Each side of a robot's forearm has a flat machined face that this part closes against dust, splashes and fingers, over a 1 mm seal. Along the forearm's centreline from the wrist axis, the area to cover runs from a round nose about 50 mm ahead to 171 mm behind, where it is 95 mm wide, and has M3 threads 5.8 mm deep in pairs at 24 mm ahead (27 mm to each side) and at 36, 92 and 150 mm behind (37, 40 and 42.5 mm). On one side a belt runs on pulleys that stand 13.5 mm above the face, the rear one 26 mm across, 120 mm behind the axis and adjustable by 1.5 mm; on the other are leads and a clamp 13 mm high, and 400 parts a year cover both sides.

Face and screws are symmetrical about the centreline, so one shape serves both sides and one pattern makes all 400. It is sand cast in A356 with a 3.5 mm wall and drafted sides; only the rim is faced and the holes are drilled.

The cover is 20 mm high, and 16.5 mm deep inside. With the seal, its roof is 17.5 mm above the face, 4 mm over the pulleys. From a shallow crease 125 mm behind the axis it slopes down to 11 mm at the rear. That slope passes over the rear pulley's edge and still leaves about 2 mm with the pulley drawn fully back.

Eight bosses stand inside and widen into the nearest wall. The screws grip 6 mm of metal, with their heads sunk below the surface, and the crown's edge is rounded to 2.5 mm round the nose and along the sides, but not at the rear. The 6 mm counterbores leave only 1 mm of the side wall at the front pair of screws and 1.3 to 1.8 mm at the others, so the casting is centred by its sides and nose for drilling. Should one still break out, the seal is not touched, as the counterbores end 6 mm above the rim.

The part in CadQuery (millimetres):

```python
"""Forearm cover. x = 0 is the wrist axis, with +x ahead; z = 0 is the faced rim, 1 above the forearm's face."""

import math
import cadquery as cq

FOREARM = 455
DRAFT = math.tan(math.radians(1.5))
STOCK = 2
COVER_WALL = 3.5
CLEAR = 3.4
SINK = 6
ELBOW_FRONT = 158
NECK_LENGTH = 68
NECK_GAP = 1
ROLL_LENGTH = 51
FOREARM_REAR = ELBOW_FRONT + NECK_LENGTH + NECK_GAP + ROLL_LENGTH - FOREARM
BAND = 6
CREASE = -125
FOREARM_OUTLINE = [(-215, -41, 10), (-12, 22, 64), (20, 0, 32), (-12, -22, 64), (-215, 41, 10)]
FOREARM_SPOTS = [(x, way * z) for x, z in ((-150, 42.5), (-92, 40), (-36, 37), (24, 27)) for way in (1, -1)]
FOREARM_CROWN, FOREARM_HEEL = 20, 11  # heights of the cover ahead of its crease and at its rear end
COVER_STOCK, COVER_SEAT = 1.5, 6
COVER_INSET = 0.8


def tangent_normals(circles):
    """Outward angles of the tangents from each circle to the next."""
    return [
        math.atan2(v1 - v0, u1 - u0) - math.acos((r0 - r1) / math.hypot(u1 - u0, v1 - v0))
        for (u0, v0, r0), (u1, v1, r1) in zip(circles, circles[1:] + circles[:1])
    ]


def outline(circles, inset=0.0, height=0.0):
    """Arcs and tangents round the circles, drawn inset further in."""
    normals = tangent_normals(circles)
    path = cq.Workplane("XY", origin=(0, 0, height))
    for k, (u, v, r) in enumerate(circles):
        a, radius = normals[k - 1], r - inset
        sweep = (normals[k] - a) % math.tau
        start, middle, end = [
            (u + radius * math.cos(a + sweep * f), v + radius * math.sin(a + sweep * f)) for f in (0, 0.5, 1)
        ]
        path = path.lineTo(*start) if k else path.moveTo(*start)
        path = path.threePointArc(middle, end)
    return path.close()


def slab(circles, levels):
    """A body through (height, inset) levels of one outline."""
    wires = [outline(circles, inset, h).val() for h, inset in levels]
    return cq.Workplane(obj=cq.Solid.makeLoft(wires, True))


def creased(wall):
    rear, top = FOREARM_REAR + BAND + wall, FOREARM_CROWN - wall
    return (
        cq.Workplane("XZ")
        .polyline([(rear - 0.1, -5), (rear + 0.35, FOREARM_HEEL - 0.8 * wall), (CREASE, top), (80, top), (80, -5)])
        .close()
        .extrude(60, both=True)
    )


def cover_body(wall):
    levels = [
        (-COVER_STOCK - bool(wall), COVER_INSET + wall),
        (FOREARM_CROWN + 1 - wall, COVER_INSET + 0.6 + wall),
    ]
    return slab(FOREARM_OUTLINE, levels).intersect(creased(wall))


def cover_boss(x, y):
    """A screw's boss, which widens into the nearest wall."""
    r = SINK / 2 + 2.6
    _, angle = min(
        ((u - x) * math.cos(a) + (v - y) * math.sin(a) + radius, a)
        for (u, v, radius), a in zip(FOREARM_OUTLINE, tangent_normals(FOREARM_OUTLINE))
    )
    root = (x + 12 * math.cos(angle), y + 12 * math.sin(angle), r + 7)
    return slab([(x, y, r), root], [(-5, 0), (30, -35 * DRAFT)])


def cover_core():
    room = cover_body(COVER_WALL)
    for spot in FOREARM_SPOTS:
        room = room.cut(cover_boss(*spot))
    return cq.Workplane(obj=max(room.solids().vals(), key=lambda s: s.Volume()))


# the crown's edges, without the crease and the rear end
cover = (
    cover_body(0)
    .edges()
    .filter(lambda e: e.Center().z > FOREARM_HEEL + 1 and abs(e.Center().x - CREASE) > 1)
    .fillet(2.5)
)
cover = cover.cut(cover_core())

# face
cover = cover.cut(cq.Workplane("XY").rect(600, 200).extrude(-STOCK))

# screws
top = FOREARM_CROWN + 1
result = (
    cover.copyWorkplane(cq.Workplane("XY", origin=(0, 0, top)))
    .pushPoints(FOREARM_SPOTS)
    .cboreHole(CLEAR, SINK, top - COVER_SEAT)
)
```
